- Carries the front bearings of a router spindle and joins them to an aluminium motor housing.
- Datum: housing front face on the axis, y rearward.
- Housing: register Ø91, 9 deep; M5 threads at x ±43, z ±28.5. Air leaves through openings above and below: within x ±10 outside radius 49.5, and at x ±27.5 to ±48.5 beyond z ±37. Keep them largely free.
- Bearing set: Ø68, y -29 to 11, outer rings clamped from the front by a cover, M76 x 1.5, y -41 to -33.
- Shaft collar Ø49.4, y 11 to 16. The rotor, also Ø49.4, passes through from the front at assembly. Winding starts at y 19.
- Load at y -86.5: 500 N sideways, 300 N rearward.
- Dusty air; 50 K temperature rise. 3,000 a year.

The bearing seat decides the material. In aluminium it would open by 68 × 11e-6 × 50 = 0.037 mm when warm and free the outer rings, so the nose is C45 steel, nickel plated against rust. A forged ring saves turning the 100 mm flange from solid bar.

Seat, shoulder, spigot and flange face are ground in one holding, so the bearings line up with the housing. The seat is 68.004 mm. Behind its shoulder a lip of 50.0 mm runs 0.3 mm from the collar as a gap seal, and still lets the rotor through.

The flange is 8 mm thick. Its sides are straight at 100 mm for the screws. Top and bottom slope into a 99 mm circle, which leaves nearly all of the air openings free. The screw heads are sunk 5.5 mm. The full tilting moment, 500 × 86.5 = 43 N·m, over two screws across 57 mm is 380 N each, little for an M5.

The part in CadQuery (millimetres):

```python
"""Nose. The origin is the brief's datum, but the axis is z here: z is the brief's y, rearward, and y points down. Names in _Y are stations along the axis."""

from math import cos, radians, tan
import cadquery as cq

FRONT_BORE = 91
CLEARANCE = {3: 3.4, 4: 4.5, 5: 5.5}
FRONT_OD = 68
FRONT_B = 15
FRONT_Y = -29
SPACER_L = 10
SHOULDER_Y = FRONT_Y + 2 * FRONT_B + SPACER_L
OUTER_ABUT = 62
FRONT_SEAT = FRONT_OD + 0.004
SEAL_GAP = 0.3
FLOAT_GAP = 1
SLIP = 0.02
EDGE = 0.5
FLANGE_W, FLANGE_D, FLANGE_T, FLANGE_SLOPE, FLANGE_R = 100, 99, 8, 22, 3
FLANGE_HOLES = [(x, y) for x in (-43, 43) for y in (-28.5, 28.5)]
SINK_D, SINK_DEEP = 9.5, 5.5
NOSE_D, NOSE_Y, STEP_D, STEP_Y, FOOT_D, FOOT_H = 85, -41, 90, -24, 93, 0.5
SPIGOT_L, NECK_D, NOSE_END_Y = 8, 80, 15
COVER_THREAD = 76
COVER_THREAD_L = 8
RELIEF = 3
COLLAR_D = 49.4


def slope(angle):
    return tan(radians(angle))


def land(d, start, end, first=0, last=0):
    """One diameter of a turned profile, with a chamfer at either end (negative in a bore)."""
    return list(dict.fromkeys([(d - 2 * first, start), (d, start + abs(first)), (d, end - abs(last)), (d - 2 * last, end)]))


def turned(outside, inside):
    points = [(d / 2, z) for d, z in dict.fromkeys(outside + inside[::-1])]
    return cq.Workplane("XZ").polyline(points).close().revolve(360, (0, 0), (0, 1))


def flange(width, d, angle, thickness):
    """Two straight sides, and four slopes that run into a circle at top and bottom."""
    peak = d / 2 / cos(radians(angle))
    x, y = width / 2, peak - width / 2 * slope(angle)
    return (
        cq.Workplane("XY")
        .polyline([(x, -y), (x, y), (0, peak), (-x, y), (-x, -y), (0, -peak)])
        .close()
        .extrude(-thickness)
        .edges("|Z and (<Y or >Y)")
        .fillet(d / 2)
        .edges("|Z and (<X or >X)")
        .fillet(FLANGE_R)
    )


THREAD_END_Y = NOSE_Y + COVER_THREAD_L
NOSE_FRONT = land(NOSE_D, NOSE_Y, STEP_Y, 1) + land(STEP_D, STEP_Y, -FLANGE_T - FOOT_H, 1) + land(FOOT_D, -FLANGE_T - FOOT_H, -FLANGE_T)
NOSE_BACK = land(FRONT_BORE - SLIP, 0, SPIGOT_L, 0, 1) + land(NECK_D, SPIGOT_L, NOSE_END_Y, 0, 1)
NOSE_RELIEF = land(COVER_THREAD + 0.5, THREAD_END_Y, THREAD_END_Y + RELIEF)
NOSE_SEAT = land(FRONT_SEAT, THREAD_END_Y + RELIEF, SHOULDER_Y, -EDGE) + land(OUTER_ABUT, SHOULDER_Y, SHOULDER_Y + FLOAT_GAP)
NOSE_LIP = land(COLLAR_D + 2 * SEAL_GAP, SHOULDER_Y + FLOAT_GAP, NOSE_END_Y)  # a gap seal toward the motor

nose = (
    flange(FLANGE_W, FLANGE_D, FLANGE_SLOPE, FLANGE_T)
    .faces("<Z")
    .workplane()
    .hole(NECK_D)
    .faces("<Z")
    .workplane()
    .pushPoints(FLANGE_HOLES)
    .cboreHole(CLEARANCE[5], SINK_D, SINK_DEEP)
    .union(turned(NOSE_FRONT + NOSE_BACK, land(COVER_THREAD, NOSE_Y, THREAD_END_Y, -EDGE) + NOSE_RELIEF + NOSE_SEAT + NOSE_LIP))
)

result = nose
```
